A small cleaning robot draws about 2 L/s of air through its dust bin. This housing guides the air into and out of the impeller. Datum: the fan's axis at floor level, y forward, z up, in mm.

- Impeller: 53 across, z 24.4 to 33.8, clockwise seen from above, inlet from below.
- An air channel in the chassis, open at the top, 45 x 67, centred on y 20.5, rim at z 20.6. This part roofs it on a 2 thick foam seal.
- The bin's air port, 42 x 9 at y 49, stands above with its underside at z 25.6, sealed by 3 thick foam. Fingers must not get in there.
- Exhaust room below: x -37 to 44, from y -7 back to the chassis wall (inside radius 115 about x 0, y 79), rim at z 21.8. It needs a roof and the fan's air.
- The motor's cover lies at z 36.
- Chassis seats at z 22: (-28.9, -19.2), (-29.9, 19) and (44.1, 9.5).
- 200,000 a year.

Three jobs meet at one level: roof of the inlet channel, floor of the scroll and roof of the exhaust room. One 1.6 mm plate at z 22 does all three. It leaves 1.4 mm for the lower seal and 2 mm for the upper one, so each is squeezed by about a third.

The eye is 24 mm across, which gives 4.4 m/s at 2 L/s. A scroll wall, 1.6 mm thick at its root, winds round the impeller. The gap grows from 2 mm at the tongue to about 17 mm at the outlet, where the air turns down through an opening in the plate.

Eight bars of 1.2 mm cross the port and keep fingers out. Three tall posts let long screws clamp cover and housing to the chassis together.

The part is ABS, injection moulded. All walls rise from the plate with draft, so it needs no slide.

The part in CadQuery (millimetres):

```python
"""Fan housing, about the fan's axis. FAN_Y, PLENUM_Y, PORT_Y and DUCT_Y count from the robot's centre, 79 ahead of that axis."""

from math import radians, tan
import cadquery as cq

THIN = 1.6
RIB = 1.2
CORE_DRAFT = 0.7
CLEAR = 2.9
SLOT_R = 3
FAN_Y, FAN_Z, FAN_COVER_Z, EYE_D = -79, 22, 36, 24
SCROLL = [((-1.5, 0), 30, 0, -180), ((3, 0), 34.5, 180, -90), ((3, -5.5), 40, 90, -90)]  # from the tongue on: centre, inside radius, start, arc
OUTLET_X, OUTLET_BACK_X, OUTLET_Y = SCROLL[2][0][0] + SCROLL[2][1], 16, -13  # the outlet's two walls, and where its floor ends
APRON_R, PLENUM_X, PLENUM_Y = 114.5, (-37, 44), -86  # the room over the vents, which the fan's plate roofs
FAN_SCREWS = [(-28.9, -19.2), (-29.9, 19), (44.1, 9.5)]
PORT_Y, PORT_W, PORT_L, PORT_BARS = -30, 42, 9, 8
DUCT_Y = -58.5
DUCT_W = 45
DUCT_L = 67


def lean(height, angle=CORE_DRAFT):
    return abs(height) * tan(radians(angle))


def block(x, y, root, tip, w, l, angle=CORE_DRAFT):
    """A drafted rib that is w by l at its tip."""
    more = lean(tip - root, angle)
    return (
        cq.Workplane("XY", origin=(x, y, root))
        .rect(w + 2 * more, l + 2 * more)
        .extrude(tip - root, taper=angle)
    )


def post(x, y, root, tip, d, angle=CORE_DRAFT):
    """A drafted boss or cored hole that is d across at its tip."""
    radii = [d / 2 + lean(tip - root, angle), d / 2]
    return cq.Solid.makeCone(*(radii if tip > root else radii[::-1]), abs(tip - root), cq.Vector(x, y, min(root, tip)))


def level(x=0, y=0):
    """A workplane on the underside of the plate."""
    return cq.Workplane("XY", origin=(x, y, FAN_Z))


def scroll_wall(root, tip):
    """The drafted wall from the scroll's tongue to the end of its outlet."""
    height = tip - root
    more = lean(height)

    def section(centre, r):
        return (
            cq.Workplane("XZ", origin=(*centre, root))
            .polyline([(r, 0), (r + THIN, 0), (r + THIN - more, height), (r + more, height)])
            .close()
        )

    # the outlet's straight wall, which ends just inside the apron
    centre, r = SCROLL[2][:2]
    wall = section(centre, r).extrude(40 + centre[1])
    wall = wall.intersect(post(0, -FAN_Y, root, tip, 2 * (APRON_R - 0.3 - more)))

    for (x, y), r, start, arc in SCROLL:
        bow = section((x, y), r).revolve(-arc, (0, 0, 0), (0, 1, 0))
        wall = wall.union(bow.rotate((x, y, 0), (x, y, 1), start + arc))

    # draft on the end of the tongue
    (x, y), r = SCROLL[0][:2]
    end = (
        cq.Workplane("YZ", origin=(x + r - 1, y, root))
        .polyline([(0, 0), (1, 0), (1, height), (-more, height)])
        .close()
        .extrude(THIN + 2)
    )
    return wall.cut(end)


def fan_plate():
    """Covers the scroll and its outlet."""
    rim = THIN + 0.5
    (x1, y1), r1 = SCROLL[0][:2]
    (x2, y2), r2 = SCROLL[1][:2]
    (x3, y3), r3 = SCROLL[2][:2]
    return (
        level()
        .moveTo(OUTLET_X + rim, -40)
        .lineTo(OUTLET_X + rim, y3)
        .tangentArcPoint((x3, y3 + r3 + rim), relative=False)
        .tangentArcPoint((x2 - r2 - rim, y2), relative=False)
        .tangentArcPoint((x1, y1 - r1 - rim), relative=False)
        .lineTo(x1, -40)
        .close()
        .extrude(THIN)
    )


tongue, tongue_r = SCROLL[0][:2]

# roof of the exhaust's room
housing = (
    level(PLENUM_X[0] - 1, PLENUM_Y - FAN_Y + 1)
    .rect(PLENUM_X[1] - PLENUM_X[0] + 1, -40, centered=False)
    .extrude(THIN)
    .union(fan_plate())
    .intersect(level(0, -FAN_Y).circle(APRON_R).extrude(THIN))
    .union(level().pushPoints(FAN_SCREWS).circle(3.5).extrude(THIN))
)

# the way down from the outlet to the vents
way_down = (
    level(OUTLET_BACK_X + 0.4, OUTLET_Y)
    .rect(OUTLET_X - OUTLET_BACK_X - 0.8, -30, centered=False)
    .extrude(THIN)
    .cut(level(*tongue).circle(tongue_r + THIN + 0.5).extrude(THIN))
)
housing = housing.cut(way_down)

# roof of the air channel
duct_roof = (
    level(0, DUCT_Y - FAN_Y)
    .rect(DUCT_W + 6, DUCT_L + 6)
    .extrude(THIN)
    .edges("|Z")
    .fillet(6)
)
housing = housing.union(duct_roof)

# port with its grille
bars = (
    level(0, PORT_Y - FAN_Y)
    .rarray((PORT_W + RIB) / (PORT_BARS + 1), 1, PORT_BARS, 1)
    .rect(RIB, PORT_L)
    .extrude(THIN)
)
port = (
    level(0, PORT_Y - FAN_Y)
    .rect(PORT_W, PORT_L)
    .extrude(THIN)
    .edges("|Z")
    .fillet(SLOT_R)
    .cut(bars)
)
housing = housing.cut(port).cut(level().circle(EYE_D / 2).extrude(THIN))

housing = housing.union(scroll_wall(FAN_Z + THIN, FAN_COVER_Z))
for x, y in FAN_SCREWS:
    housing = housing.union(post(x, y, FAN_Z + THIN, FAN_COVER_Z, 6))
housing = housing.union(block(OUTLET_BACK_X - THIN / 2, -30, FAN_Z + THIN, FAN_COVER_Z, THIN - 0.3, 7.8))
for x, y in FAN_SCREWS:
    housing = housing.cut(post(x, y, FAN_COVER_Z, FAN_Z, CLEAR))

result = housing
```
